Please design the screw cap for a rigid, clear plastic sample tube. Datum is the tube's flat rim, z = 0, up positive; the rim spans 28.2 to 29.6 mm diameter.

The neck is 29.6 mm outside down to z = -11. Its bore is 27.67 mm at z = -3.5, with 0.67° of taper opening upward and a 0.5 mm lead-in. The neck thread is right-hand, one start, 3 mm pitch, with 35° flanks: crest 31 mm, 1.25 mm wide at 30.45 mm diameter. Its downward load flank starts at z = -8.5, 0°, and rises two turns.

A fill line at z = -11.6 must stay visible. Decappers grip 34 to 35.5 mm, and there is 5 mm of room above the rim. It must hold 95 kPa from -20 to 60 °C, open in gloves at 0.4 N m or less and survive 1.3 N m closing. No hand assembly; 10 million a year, cheaply.

With no hand assembly, the seal has to be part of the cap. I injection mould it in HDPE, which is flexible enough to seal against a rigid bore without a liner.

A thin lip plugs the mouth. Its round bead is 0.35 mm larger than the bore at z = -3.5, so it seals even if pressure lifts the cap slightly. The ceiling lands on the rim as the stop. The top is 2 mm thick, because doming would tip the lip inward.

Stripping the warm cap off its core is cheaper than unscrewing it. The thread therefore has rounded crests and 35° flanks, and needs about 5% of stretch. It runs 1.5 turns and ends 4 mm below the ceiling, clear of the stiff top.

The skirt stops at z = -10.5, leaving the fill line in view. Ninety drafted ribs, 0.35 mm high, give gloves a grip; they run into a 34.5 mm flange that suits the decapper.

The model, in FreeCAD:

```python
"""Cap: z = 0 at its ceiling, which seats on the rim.

The tube's own heights (CONE_H, KNEE_Z, NECK_Z, RIM_Z and the z of bore_r) count from its tip, 113 mm below the rim.
"""

import FreeCAD as App
import Part
from FreeCAD import Vector
from math import radians, sin, tan

LENGTH = 115  # of the tube with its cap on
DRAFT, CAP_DRAFT = tan(radians(0.5)), tan(radians(1))
BARREL_R = 29.3 / 2  # the tube's barrel, for holes of 29.8 to 31
CONE_H, CONE_ANGLE = 16, 35  # the tube's cone, for a 70 degree seat; the nominal cone is 15 high
CONE_WALL, TOP_WALL = 1.15, 0.9  # the barrel thickens toward the cone, where the pressure of spinning is highest
NECK_Z, NECK_R = 102, 29.6 / 2
CAP_R, CAP_H = 34.5 / 2, 12.5  # decappers grip 34 to 35.5 across; such caps are about 13 high
CROWN_EDGE, FLANGE_H = 1, 1.1
RIBS, RIB_R, RIB_H, RIB_START = 90, 0.55, 0.35, 1.9
CAP_TOP, CAP_FILLET = 2, 0.3  # stiff enough that pressure doesn't tip the lip off the bore
LIP_H, LIP_T, BEAD_H = 4.2, 0.65, 1.4  # the plug lip, its root, and the round bead at its end
LIP_PRESS, LIP_RELIEF = 0.35 / 2, 0.05  # a side: the bead over the bore, the waist under it
PITCH, NECK_TURNS, CAP_TURNS = 3, 2, 1.5  # the cap's ends short of the stiff top, so that the skirt can stretch
THREAD_H, THREAD_PLAY, CREST_R, ROOT_SINK = 0.7, 0.15, 0.25, 0.3
FLANK, BACKLASH = 35, 0.5  # degrees from radial, a ramp on which the cap strips off its core; mm along the axis
THREAD_START, RUN_OUT = 2.5, 15  # mm below the rim; degrees in which each end fades
WELL_R = 1.5
WELL_H = 0.3
RIM_Z = LENGTH - CAP_TOP
SKIRT_Z = CAP_TOP - CAP_H
BEAD_DOWN = LIP_H - BEAD_H / 2
THREAD_END = THREAD_START + NECK_TURNS * PITCH
PITCH_R = NECK_R + (THREAD_H + THREAD_PLAY) / 2
KNEE_Z = CONE_H + CONE_WALL * tan(radians(CONE_ANGLE / 2))  # where the bore meets the inner cone
BORE_DRAFT = DRAFT + (CONE_WALL - TOP_WALL) / (NECK_Z - KNEE_Z)


def bore_r(z):
    return BARREL_R - TOP_WALL - (NECK_Z - z) * BORE_DRAFT


def skirt_r(z):
    return CAP_R - RIB_H - (z - SKIRT_Z) * CAP_DRAFT


def skirt_bore_r(z):
    return NECK_R + THREAD_H + THREAD_PLAY - (z + THREAD_END / 2) * CAP_DRAFT


SEAL_R = bore_r(RIM_Z - BEAD_DOWN)
LIP_R = SEAL_R - LIP_RELIEF  # on both sides of the bead
LIP_BORE_R = SEAL_R - LIP_T + LIP_H * CAP_DRAFT  # at its end


def gate_well(z, inward):
    """Half section of the gate's dish in the face at z, from the axis outward."""
    floor = z + inward * WELL_H
    return [(0, floor), (WELL_R / 2, floor), (WELL_R, z)]


def outline(points):
    """Edges through points (x, z) of the XZ plane; a third number is the radius that rounds the corner."""
    corners = [Vector(point[0], 0, point[1]) for point in points]
    edges, last = [], corners[0]
    for i in range(1, len(points)):
        corner = corners[i]
        if len(points[i]) == 2:
            edges.append(Part.LineSegment(last, corner).toShape())
            last = corner
            continue
        radius = points[i][2]
        back = (corners[i - 1] - corner).normalize()
        ahead = (corners[i + 1] - corner).normalize()
        half = back.getAngle(ahead) / 2
        start = corner + back * (radius / tan(half))
        middle = corner + (back + ahead).normalize() * (radius / sin(half) - radius)
        end = corner + ahead * (radius / tan(half))
        edges.append(Part.LineSegment(last, start).toShape())
        edges.append(Part.Arc(start, middle, end).toShape())
        last = end
    return edges


def tooth(size):
    """Section of the thread, pointing to +x; its load flank passes through the origin."""
    root, width = (THREAD_H + THREAD_PLAY) / 2 + ROOT_SINK, (PITCH - BACKLASH) / 2
    base, height = width + 2 * root * tan(radians(FLANK)), ROOT_SINK + THREAD_H
    foot = size * base / 2
    crest = foot - size * height * tan(radians(FLANK))
    tip = size * height - root
    return Part.Wire(outline([
        (-root, width / 2 - foot),
        (tip, width / 2 - crest, size * CREST_R),
        (tip, width / 2 + crest, size * CREST_R),
        (-root, width / 2 + foot),
        (-root, width / 2 - foot),
    ]))


def thread(z, turns, inside):
    """The ridge on the neck or inside the cap, rising from z. The two bear on their load flanks when the cap is shut."""
    seat = App.Placement(Vector(PITCH_R, 0, 0), App.Rotation(Vector(0, 1, 0), 180 * inside))

    def turn(angle):
        return App.Placement(Vector(0, 0, z + PITCH * angle / 360), App.Rotation(Vector(0, 0, 1), angle))

    def station(angle, size):
        return tooth(size).transformed((turn(angle) * seat).toMatrix())

    helix = Part.Wire(Part.makeHelix(PITCH, PITCH / 2, PITCH_R))
    half_turn = helix.makePipeShell([tooth(1).transformed(seat.toMatrix())], True, True)
    pieces = [half_turn.transformed(turn(start).toMatrix()) for start in range(0, round(360 * turns), 180)]
    for end, run in ((0, -RUN_OUT), (360 * turns, RUN_OUT)):
        pieces.append(Part.makeLoft([station(end, 1), station(end + run, 0.2)], True, True))
    return pieces[0].multiFuse(pieces[1:], 1e-4)


flange_z, rib_length = SKIRT_Z + FLANGE_H, CAP_H - FLANGE_H - RIB_START
bead = [(LIP_R, BEAD_H - LIP_H), (SEAL_R + LIP_PRESS, -BEAD_DOWN), (LIP_R, -LIP_H)]
section = outline([
    bead[-1], (LIP_BORE_R, -LIP_H), (SEAL_R - LIP_T, 0, CAP_FILLET),  # inside of the plug lip
    (3 * WELL_R, 0, CAP_FILLET), (WELL_R, -WELL_H), (0, -WELL_H),  # pad that keeps the top's thickness at the gate
    *gate_well(CAP_TOP, -1), (skirt_r(CAP_TOP), CAP_TOP, CROWN_EDGE),  # top
    (skirt_r(flange_z + RIB_H), flange_z + RIB_H),  # skirt
    (CAP_R - FLANGE_H * DRAFT, flange_z), (CAP_R, SKIRT_Z),  # flange
    (skirt_bore_r(SKIRT_Z), SKIRT_Z), (skirt_bore_r(0), 0, CAP_FILLET), (SEAL_R, 0, CAP_FILLET), bead[0],  # bore and seat
])
section.append(Part.Arc(*[Vector(x, 0, z) for x, z in bead]).toShape())
cap = Part.Face(Part.Wire(section)).revolve(Vector(0, 0, 0), Vector(0, 0, 1), 360)
cap = cap.fuse(thread(-THREAD_END, CAP_TURNS, inside=True))

# Grip ribs, which run down into the flange
# The first stands on -x, so that the seam of each cone is buried in the skirt
rib = Part.makeCone(RIB_R, RIB_R - rib_length * CAP_DRAFT, rib_length,
                    Vector(-(skirt_r(flange_z) + RIB_H - RIB_R), 0, flange_z))
ribs = [rib.rotated(Vector(0, 0, 0), Vector(0, 0, 1), 360 * i / RIBS) for i in range(RIBS)]

result = cap.multiFuse(ribs).removeSplitter()
Part.show(result)
```
